Water leaves the tank of our benchtop bath through one outlet in its floor, both to the circulating pump, rated at 8 L/min, and when the bath is drained. I need the fitting that joins the floor to the hose.

- Tank floor: stainless steel 304, 1 mm thick, with a 10.1 mm hole. Nothing may stand above its inside face, or water would stay behind.
- Hose: silicone, 9 mm bore, 13 mm outside, coming straight up from below. It starts to bend 50 mm below the floor's inside face.
- Hose clamp: spring band, 8 mm wide.

The water reaches 80 °C, and 70% ethanol is used for wiping. The joint at the floor must stay tight for the life of the tank, and the hose must not slip off. One fitting per bath makes 300 a year.

A permanent joint to a stainless floor points to a weld, so the fitting is turned from the same 304. It is a plain tube, 10 mm outside and 24 mm long, with its top flush with the floor so that the tank can empty.

The 7.5 mm bore passes the pump's 8 L/min at 133,000 / 44.2 = 3,000 mm/s, or 3 m/s. It leaves a wall of 1.25 mm, close to the floor's 1 mm, so both edges heat alike in welding.

At the lower end a cone widens from 9.2 to 10.8 mm over 5 mm, which stretches the 9 mm hose by a fifth. Behind a 1 mm land it steps back to 10 mm, and this edge holds the hose.

Of the 24 mm, 1 mm lies in the floor, 5 mm stay bare near the weld and 18 mm carry hose. The barb uses 6 mm of those, which leaves 12 mm of plain tube for the 8 mm clamp. The end stays well above the hose's bend.

The part in build123d (millimetres):

```python
"""Stub. A barbed hose tail that hangs from z = 0."""

from build123d import *

STUB_D = 10
STUB_L = 24
STUB_BORE = 7.5
HOSE_BORE = 9
BARB_D, BARB_TIP, BARB_CONE, BARB_L = 1.2 * HOSE_BORE, 9.2, 5, 6
ON_END = (Align.CENTER, Align.CENTER, Align.MIN)


def turned(*profile):
    """Adds a solid of revolution about z from its radii and heights."""
    with BuildSketch(Plane.XZ) as half:
        Polygon(*profile, align=None)
    revolve(half.sketch, Axis.Z)


top = 0
bored_to = 0

r, crest, inside, tip = STUB_D / 2, BARB_D / 2, STUB_BORE / 2, -STUB_L
with BuildPart() as stub:
    turned((0, tip), (BARB_TIP / 2, tip), (crest, tip + BARB_CONE), (crest, tip + BARB_L), (r, tip + BARB_L), (r, top), (0, top))
    with Locations((0, 0, tip)):
        Cylinder(inside, STUB_L + bored_to, align=ON_END, mode=Mode.SUBTRACT)

result = stub.part
```
